A support arm on a site machine ends in a plug-in fork that can be fitted with its wheel down for work, or turned over with its wheel up. An inductive switch under the arm must report only the first. The arm is a 60 mm square steel tube. Measured down from its axis, the fork's steel end plate reaches 92 mm with the wheel down and 42 mm with the wheel up. The switch is 40 × 26 × 12 mm, senses up to 4 mm, and sits with its face 1 mm from that plate; its two 4.5 mm holes are 18 mm apart, 28 mm behind the face. The fork's 12 mm lock pin passes down through the arm 49 mm behind the face, and its balls open just under the arm's wall. This part sets the switch's height. Rain and knocks are normal; 120 a year.

The turned-over fork still shows 12 mm of plate below the arm. A switch screwed straight to the arm would see it and report a wheel that isn't there. The packer is 15 mm thick, which puts the switch between 45 and 57 mm below the axis. The raised fork ends at 42 mm, 9 mm from the middle of the switch's face, more than twice its range. The lowered one covers the whole face.

It is a laser-cut block of S355, 26 × 34 mm, welded under the arm along its front and both sides. Its back edge gets no weld: the lock pin's hole begins 3 mm behind it, and a bead there would keep the pin's balls from opening. The width leaves 4 mm beside the switch on each side. Two M4 threads go through it, so 20 mm screws through the 12 mm switch find 8 mm of thread and the arm's wall needs no holes. The block stops 14 mm behind the switch's face.

The part in FreeCAD (millimetres):

```python
"""Switch packer. It holds a switch so far under the arm that only a fork with its wheel down reaches it.

It is drawn upside down: z = 0 is the switch's seat, 45 mm below the arm's axis, and z = -15 lies on the arm. x = 0 is the switch's face.
"""

import FreeCAD as App
import Part
from FreeCAD import Vector

STAB_SWITCH = (40, 26, 12)
SWITCH_SCREWS = [(-28, -9), (-28, 9)]
SWITCH_PACKER = 15


def oblong(x0, y0, x1, y1, z0, height, r):
    """A block from z0 up, with its upright edges rounded."""
    block = Part.makeBox(x1 - x0, y1 - y0, height, Vector(x0, y0, z0))
    upright = [e for e in block.Edges if e.BoundBox.ZLength > height / 2]
    return block.makeFillet(r, upright)


def holes(d, centres, z0, height):
    """Round holes, as cylinders to cut."""
    return [Part.makeCylinder(d / 2, height, Vector(x, y, z0)) for x, y in centres]


plate = oblong(-STAB_SWITCH[0], -17, -14, 17, -SWITCH_PACKER, SWITCH_PACKER, 3)
plate = plate.cut(holes(4, SWITCH_SCREWS, -SWITCH_PACKER - 1, SWITCH_PACKER + 2))

result = plate
Part.show(result)
```
